Two thin side panels near a vehicle's corner need a rigid backing plate. Datum: x from the wheel module's axis towards the vehicle's end, z from the road, in mm.
- The plate hangs from a side beam's lower edge at z 350.
- The panels meet on a line at x 420 up to z 155, which then slopes to x 295 at z 350.
- M6 screws of the wheel cover: (403, 135), (351.7, 235), (294, 325)
- M6 screws of the corner panel: (437, 135), (385.7, 235), (328, 325), (963, 325)
- A scanner recess fills z 103 to 217 from x 478 to the end. Below it, the corner panel has only a thin strip that needs backing.
- A bumper starts at x 970, below z 100. Nothing may hang below z 60.
- The panels weigh about 8 kg; no deck load arrives here.
- 80 a year, fitted without access from behind.

With no access from behind, the plate must hold the threads. I choose 8 mm S235, which gives M6 more than one diameter. It is laser-cut without its seven holes; these are drilled 5 mm and tapped M6 in a jig after welding, so they follow the finished frame.

The inner edge runs parallel to the panels' joint, 36 mm along x on the wheel side. One plate thus catches both screw rows, 17 mm along x to each side of the joint, and leaves the wheel opening free when the cover is off.

A slot from z 98 to 222, open at the end, clears the scanner recess by 5 mm. Under it a lip 33 mm high backs the corner panel's thin strip, and stops at x 968, 2 mm before the bumper. The lower edge is at z 65. Cut outline edges are broken 0.3 mm for the hands that fit the panels.

CAD program (CadQuery, mm):

```python
"""End apron. x runs from the vehicle's middle, so the wheel module's axis lies at MODULE_X; y is the height from the road, and z the thickness."""

import cadquery as cq

EDGE_BREAK = 0.3  # on cut edges that a hand meets
LENGTH = 5230
HEIGHT = 550
END = LENGTH / 2
BEAM_H = 200
BEAM_Z = HEIGHT - BEAM_H
SEAM = 2
HEM_Z = 65  # lower edge of the skirts
MODULE_X = 1565
APRON_T = 8
COVER_HALF, COVER_TOP_HALF, KNEE_Z = 420, 295, 155  # the wheel cover about its module
SKIRT_ROWS, SKIRT_EDGE, APRON_LAP = (135, 235, 325), 17, 36
SLOT_X = 2045
SLOT_Z = 105
SLOT_H = 110
RAIL_W = 80
LIP_END = END - RAIL_W - SEAM


def seam_x(z):
    """Half the wheel cover's length at height z."""
    return COVER_HALF - (COVER_HALF - COVER_TOP_HALF) * max(z - KNEE_Z, 0) / (BEAM_Z - KNEE_Z)


def seam(sign, shift):
    """The wheel cover's inner (-1) or outer (1) edge from bottom to top, shifted away from the module."""
    return [(MODULE_X + sign * (seam_x(z) + shift), z) for z in (HEM_Z, KNEE_Z, BEAM_Z)]


def seam_screws(sign, shift):
    return [(MODULE_X + sign * (seam_x(z) + shift), z) for z in SKIRT_ROWS]


CORNER_SKIRT_SCREWS = seam_screws(1, SKIRT_EDGE)
APRON_END = END - 70
CORNER_SKIRT_SCREWS += [(APRON_END - SKIRT_EDGE, SKIRT_ROWS[2])]
END_APRON_TAPS = CORNER_SKIRT_SCREWS + seam_screws(1, -SKIRT_EDGE)


low, high, x = SLOT_Z - 7, SLOT_Z + SLOT_H + 7, SLOT_X - 7
piece = (
    cq.Workplane("XY")
    .polyline([*seam(1, -APRON_LAP), (APRON_END, BEAM_Z), (APRON_END, high), (x, high), (x, low), (LIP_END, low), (LIP_END, HEM_Z)])
    .close()
    .extrude(APRON_T)
    .edges("<Z or >Z")
    .chamfer(EDGE_BREAK)
    .faces(">Z")
    .workplane(origin=(0, 0, APRON_T))
    .pushPoints(END_APRON_TAPS)
    .hole(6)
)

result = piece
```
